- Ties a robot joint's gear to its fixed housing. Datum: the rear shoulder of the 83 mm outside, z = 0, front positive.
- Gear ring in front: 64.99 outside, seated at z 7. M3 holes every 30° on a 59 circle lead to threads 7.5 further on, 4.2 deep. Two 3 mm pins at 15° and 195° reach back to z 2.5.
- Housing behind: 81 bore, seat at z −1.5, a 2.5 pin at 97.5° on a 75 circle, standing out 3.
- On that circle from the rear: M4 link screws every 30°, reaching z 7; nine M4 at 15, 45, 105, 135, 165, 225, 255, 285, 345°, reaching z 5; three M3 at 75, 195, 315°, reaching z 4.5.
- Shaft 25 at 3,030 rpm; its seal is 32 × 4. Grease in front.
- Motor windings reach z 0 inside 63 diameter.
- A ring turns at z 9.
- 120 N·m torque, 190 N·m tilt.
- 2,000 a year.

The fixed link's screws pull on threads in this ring, so it is 7075-T6, turned for its pilots and then milled.

The gear ring sits in a 65 recess, 1.5 deep, and the housing takes an 80.99 spigot. Since these centre the parts, the pins get radial slots and only clock them.

Tilt loads the worst M3 with 4 × 190 / (12 × 0.059) = 1.07 kN. Each head has 3 mm of metal under it, which suits a 14 mm screw, and ends flush with the web at z 1. That web clears the windings by 1 mm.

The link's M4 threads run right through. The other screws on that circle have blind holes that stop short of the front face, so they don't open into the running gap.

The shaft seal presses into a 32 bore, 4 deep. An O-ring groove, 0.8 deep, closes the seat inside the screw circle. Between seal and screws a pocket lightens the web to about 1.5 mm, where little load passes.

CAD program (CadQuery, mm):

```python
"""Spline carrier."""

from math import cos, hypot, radians, sin, tan
import cadquery as cq

BODY_D = 83
HEAD_H = 1.5
COVER_H = 25
HOUSING_H = 20
CARRIER_H = 8.5
Z_COVER = HEAD_H
Z_HOUSING = Z_COVER + COVER_H
Z_CARRIER = Z_HOUSING + HOUSING_H
Z_GAP = Z_CARRIER + CARRIER_H
RIM_PCD = 75
REAR_SCREW_ANGLES = [group + step for group in (15, 135, 255) for step in (-30, 0, 30)]
MOUNT_ANGLES = range(0, 360, 30)
HOUSING_SCREW_ANGLES = (75, 195, 315)
CARRIER_DOWEL_ANGLE = 97.5
TRUE_PLAY = 0.01
LEAD, BREAK, SEAM = 0.3, 0.2, 0.1
PILOT_H = 1.5
PITCH = {2: 0.4, 2.5: 0.45, 3: 0.5, 4: 0.7}
CLEAR_D = {2: 2.2, 2.5: 2.7, 3: 3.4, 4: 4.3}
M3_CBORE_D = 6
DRILL_POINT = 140
GEAR_DOWEL_D, CASE_DOWEL_D = 3, 2.5
CASE_DOWEL_OUT = 3
DOWEL_SLOT_PLAY, DOWEL_SLOT_RUN, DOWEL_SLOT_H = 0.04, 0.4, CASE_DOWEL_OUT + 0.5  # a pilot centres the piece, so its dowel only clocks it, in a radial slot
GROOVE_W = 1.5
GROOVE_H = 0.8
SPLINE_ORING_D = 53
SPLINE_D = 65
Z_SPLINE = Z_GAP - PILOT_H
GEAR_PCD, GEAR_SCREW_ANGLES, GEAR_DOWEL_ANGLES = 59, range(0, 360, 30), (15, 195)
Z_GEAR_SCREW = Z_SPLINE - 3
INPUT_SEAL = (25, 32, 4)
Z_INPUT_SEAL = Z_SPLINE - 5
CASE_PILOT_D = 81
Z_SEAT = Z_CARRIER - PILOT_H
Z_CARRIER_WEB = Z_INPUT_SEAL - 1
CARRIER_RELIEF_D, CARRIER_POCKET_D, Z_CARRIER_POCKET = 48, (36, 49), Z_INPUT_SEAL + 2.5
REAR_THREAD_H, HOUSING_THREAD_H = 7.6, 6.8
CARRIER = dict(
    front=[(SPLINE_D, Z_GAP, LEAD), (SPLINE_D, Z_SPLINE), (CARRIER_RELIEF_D, Z_SPLINE, LEAD), (CARRIER_RELIEF_D, Z_INPUT_SEAL + INPUT_SEAL[2]),
           (INPUT_SEAL[1], Z_INPUT_SEAL + INPUT_SEAL[2], 0.5), (INPUT_SEAL[1], Z_INPUT_SEAL), (28, Z_INPUT_SEAL)],
    rear=[(28, Z_CARRIER_WEB, BREAK), (66, Z_CARRIER_WEB), (66, Z_SEAT, LEAD)],
    pilot=[(CASE_PILOT_D - TRUE_PLAY, Z_SEAT, LEAD), (CASE_PILOT_D - TRUE_PLAY, Z_CARRIER), (BODY_D, Z_CARRIER, SEAM)],
    rim=[(BODY_D, Z_GAP, SEAM)])


def half_section(corners, datum=0):
    """The outline of a turned piece, with the height datum as its z = 0."""
    if isinstance(corners, dict):
        corners = [corner for run in corners.values() for corner in run]
    points = [(d / 2, z - datum) for d, z, *_ in corners]
    outline = []
    for i, (x, z) in enumerate(points):
        edge = corners[i][2:]
        if edge:  # a chamfer: one point towards each neighbour
            for nx, nz in (points[i - 1], points[(i + 1) % len(points)]):
                t = edge[0] / hypot(nx - x, nz - z)
                outline.append((x + t * (nx - x), z + t * (nz - z)))
        else:
            outline.append((x, z))
    return cq.Workplane("XZ").polyline(outline).close()


def on_circle(pcd, angles):
    return [(pcd / 2 * cos(radians(a)), pcd / 2 * sin(radians(a))) for a in angles]


def level(z):
    """A workplane at height z, facing up."""
    return cq.Workplane("XY", origin=(0, 0, z))


def blind_hole(d, depth, drill_d, drill_depth):
    """A tapped or reamed blind hole going up, with the drilled end and point beyond it."""
    point = drill_d / 2 / tan(radians(DRILL_POINT / 2))
    return half_section(
        [(0, 0), (d, 0), (d, depth), (drill_d, depth), (drill_d, drill_depth), (0, drill_depth + point)]
    ).revolve(360, (0, 0), (0, 1))


def tap_drill(m, depth):
    """Diameter and depth of the drill for a blind thread."""
    return m - PITCH[m], depth + 1.6 * PITCH[m]


def blind_threads(m, depth, angles, z):
    """Blind threads on the rim's bolt circle, going up from z."""
    hole = blind_hole(m, depth, *tap_drill(m, depth)).val()
    return level(z).pushPoints(on_circle(RIM_PCD, angles)).eachpoint(lambda loc: hole.moved(loc))


def dowel_slots(d, pcd, angles, height, z=0):
    """Radial slots for dowels of d on a bolt circle."""
    spots = [cq.Location((0, 0, 0), (0, 0, 1), a) * cq.Location((pcd / 2, 0, 0)) for a in angles]
    width = d + DOWEL_SLOT_PLAY
    return level(z).pushPoints(spots).slot2D(DOWEL_SLOT_RUN + width, width).extrude(height)


seat = Z_SEAT - Z_CARRIER
carrier = half_section(CARRIER, Z_CARRIER).revolve(360, (0, 0), (0, 1))

# O-ring groove
carrier = carrier.cut(
    level(Z_SPLINE - Z_CARRIER)
    .circle((SPLINE_ORING_D + GROOVE_W) / 2)
    .circle((SPLINE_ORING_D - GROOVE_W) / 2)
    .extrude(-GROOVE_H)
)

# lightening pocket
carrier = carrier.cut(
    level(0)
    .circle(CARRIER_POCKET_D[1] / 2)
    .circle(CARRIER_POCKET_D[0] / 2)
    .extrude(Z_CARRIER_POCKET - Z_CARRIER)
)

# M4 for the fixed link's bolts
carrier = carrier.cut(
    level(seat).pushPoints(on_circle(RIM_PCD, MOUNT_ANGLES)).circle(4 / 2).extrude(Z_GAP - Z_SEAT)
)

# gear screws, counterbored from below
gear_screws = level(0).pushPoints(on_circle(GEAR_PCD, GEAR_SCREW_ANGLES))
carrier = carrier.cut(gear_screws.circle(M3_CBORE_D / 2).extrude(Z_GEAR_SCREW - Z_CARRIER))
gear_screws = level(0).pushPoints(on_circle(GEAR_PCD, GEAR_SCREW_ANGLES))
carrier = carrier.cut(gear_screws.circle(CLEAR_D[3] / 2).extrude(Z_GAP - Z_CARRIER))

carrier = (
    carrier
    .cut(dowel_slots(GEAR_DOWEL_D, GEAR_PCD, GEAR_DOWEL_ANGLES, Z_SPLINE - Z_CARRIER))
    .cut(blind_threads(4, REAR_THREAD_H, REAR_SCREW_ANGLES, seat))
    .cut(blind_threads(3, HOUSING_THREAD_H, HOUSING_SCREW_ANGLES, seat))
    .cut(dowel_slots(CASE_DOWEL_D, RIM_PCD, [CARRIER_DOWEL_ANGLE], DOWEL_SLOT_H, seat))
)

result = carrier
```
